Design the hollow shaft of a robot joint's motor. It drives the gear and carries the brake, at up to 3,100 rpm. Distances run from the gear end.

- Gear input: 30 mm bore, 0 to 6 mm; four M3 on 23.5 mm, 6 mm in.
- Seal lip, 30 mm: 18 to 25.
- Front bearing, 30 × 42 × 7: 27 to 34; holds about 300 N both ways.
- Rotor, bore 51 mm, bonded, fitted from the gear end: 41.5 to 64.5.
- Rear bearing, bore 25: 74 to 81.
- Brake pack, bore 22, two washers with 20.5 mm flats: from 84.8, spring force 215 N held by a 22 mm circlip ending at 96. A sensor ring, bore 22, follows.
- Inside: a 12 mm tube, nearly still beside the shaft, runs right through. Its 18 mm seal sits in the first 3.4 mm, its 18 mm bearing at 95.5 to 99.5.
- Torque: 2.4 N m.
- 9,000 a year.

Two bearings, a seal lip and a gear bore all run on this shaft, so it needs hard, true seats: 42CrMo4, turned, hardened and ground.

The rotor decides the order of diameters. It comes on from the gear end, so everything ahead of its 50.94 mm seat stays at 33 mm or less, and a 54 mm flange behind stops it. The front bearing is held between a 33 mm collar and a retaining ring in a 29 mm groove, which takes thrust both ways.

The front land is 29.99 mm, just under the bearing's seat, so the bearing slides over it. The bore is 16 mm and leaves 2 mm round the tube.

At the rear, flats 20.5 mm apart key the brake washers. The wall is thinnest here, about 1.2 mm over the tube's bearing. Torque is no threat: across the 21 mm circlip groove with its 18 mm bore, 2.4 N m makes about 3 MPa. The shaft is 99.5 mm long.

The model, in CadQuery:

```python
"""Large motor shaft. Its axis is z, and the gear end lies at z = -60: a distance from the gear end is z + 60."""

from math import hypot

import cadquery as cq

PITCH = {3: 0.5}
PILOT = 0.02
BOND = 0.03  # bond line, a side
LEAD = 0.4  # lead-in chamfer

barrel = 120
top = 80
gear_seat = -31
cam_screw, cam_pcd, cam_web, cam_length = 3, 23.5, 4, 10
front_bearing, rear_bearing = (30, 42, 7), (25, 37, 7)
stack, stack_z = 23, -18.5
rotor_bore = 51
shaft_start, shaft_bore = -60, 16
deck = 24
rear_boss = 14
clutch = 29
groove, circlip = 21, (1.2, 2.8)  # DIN 471 22
wheel_bore = 22
tube_bearing = (12, 18, 4)

CLUTCH_GAP, WASHER_T, LINING_T, WHEEL_T, CLUTCH_SPRING, SHIM_T, GROOVE_W = 0.8, 1.2, 0.8, 1.5, 3, 1.5, 1.3
CLUTCH_Z = CLUTCH_GAP  # over the rear flange
CIRCLIP_Z = CLUTCH_Z + 2 * WASHER_T + 2 * LINING_T + WHEEL_T + CLUTCH_SPRING + SHIM_T
JOURNAL_TIGHT = 0.005
LAND_EASE = 0.01
RETAINER_GROOVE = 0.9
RETAINER_DEPTH = 0.5
SHAFT_END = 15.5
TUBE_SEAL_W = 3

stack_end = stack_z + stack
bearing_z = gear_seat - 2
bearing_end = bearing_z + front_bearing[2]
shaft_groove = front_bearing[0] - 2 * RETAINER_DEPTH
flats = wheel_bore - 1.5
groove_top = deck + CIRCLIP_Z + circlip[0]
wheel_seat = deck + CLUTCH_Z
end = deck + SHAFT_END
tube_bearing_z = end - tube_bearing[2]


def chamfered(points):
    """An outline whose corners (r, z, c) are broken by c."""
    out = []
    for k, (r, z, *c) in enumerate(points):
        if not c:
            out.append((r, z))
            continue
        for r1, z1, *_ in (points[k - 1], points[(k + 1) % len(points)]):
            step = c[0] / hypot(r1 - r, z1 - z)
            out.append((r + (r1 - r) * step, z + (z1 - z) * step))
    return out


def sleeve(bore, outside, z0, z1):
    return cq.Workplane("XY", origin=(0, 0, z0)).circle(outside / 2).circle(bore / 2).extrude(z1 - z0)


def drill(d, depth):
    """The cam screws' holes, up from the gear end."""
    return (
        cq.Workplane("XY", origin=(0, 0, shaft_start))
        .polarArray(cam_pcd / 2, 45, 360, 4)
        .circle(d / 2)
        .extrude(depth)
    )


# The ground seats: wave generator and seal, front bearing, rotor, rear bearing, brake wheel
land = (front_bearing[0] - LAND_EASE) / 2
front = (front_bearing[0] + JOURNAL_TIGHT) / 2
rotor = rotor_bore / 2 - BOND
rear = (rear_bearing[0] + JOURNAL_TIGHT) / 2
wheel = wheel_bore / 2 - PILOT
collar, stop, neck = front_bearing[0] / 2 + 1.5, rotor_bore / 2 + 1.5, rear_bearing[0] / 2 + 1.3

# The ground bores, for the output tube's seal and its bearing
bore = shaft_bore / 2
seal, seal_floor = tube_bearing[1] / 2, shaft_start + TUBE_SEAL_W + LEAD
seat, seat_floor = (tube_bearing[1] + BOND) / 2, tube_bearing_z

shaft_profile = [
    (seal, shaft_start, 0.3), (land, shaft_start, LEAD), (land, bearing_z - 0.5), (front, bearing_z),
    (front, bearing_end), (collar, bearing_end), (collar, stack_z), (rotor, stack_z, LEAD),
    (rotor, stack_end), (stop, stack_end), (stop, stack_end + 2), (neck, stack_end + 2),
    (neck, rear_boss), (rear, rear_boss), (rear, wheel_seat), (wheel, wheel_seat),
    (wheel, end, LEAD), (seat, end, 0.3), (seat, seat_floor), (bore, seat_floor),
    (bore, seal_floor), (seal, seal_floor),
]

part = cq.Workplane("XZ").polyline(chamfered(shaft_profile)).close().revolve(360, (0, 0, 0), (0, 1, 0))
part = part.cut(sleeve(shaft_groove, front_bearing[1], bearing_z - RETAINER_GROOVE, bearing_z))
part = part.cut(sleeve(groove, clutch, groove_top - GROOVE_W, groove_top))

# Flats for the brake wheel
part = part.cut(
    cq.Workplane("XY", origin=(0, 0, wheel_seat))
    .pushPoints([(0, flats / 2 + 2.5), (0, -flats / 2 - 2.5)])
    .rect(barrel, 5)
    .extrude(top - wheel_seat)
)

# Blind threads, drilled two pitches deeper
thread = cam_length - cam_web + 1
part = part.cut(drill(cam_screw, thread))
part = part.cut(drill(cam_screw - PITCH[cam_screw], thread + 2 * PITCH[cam_screw]))

result = part
```
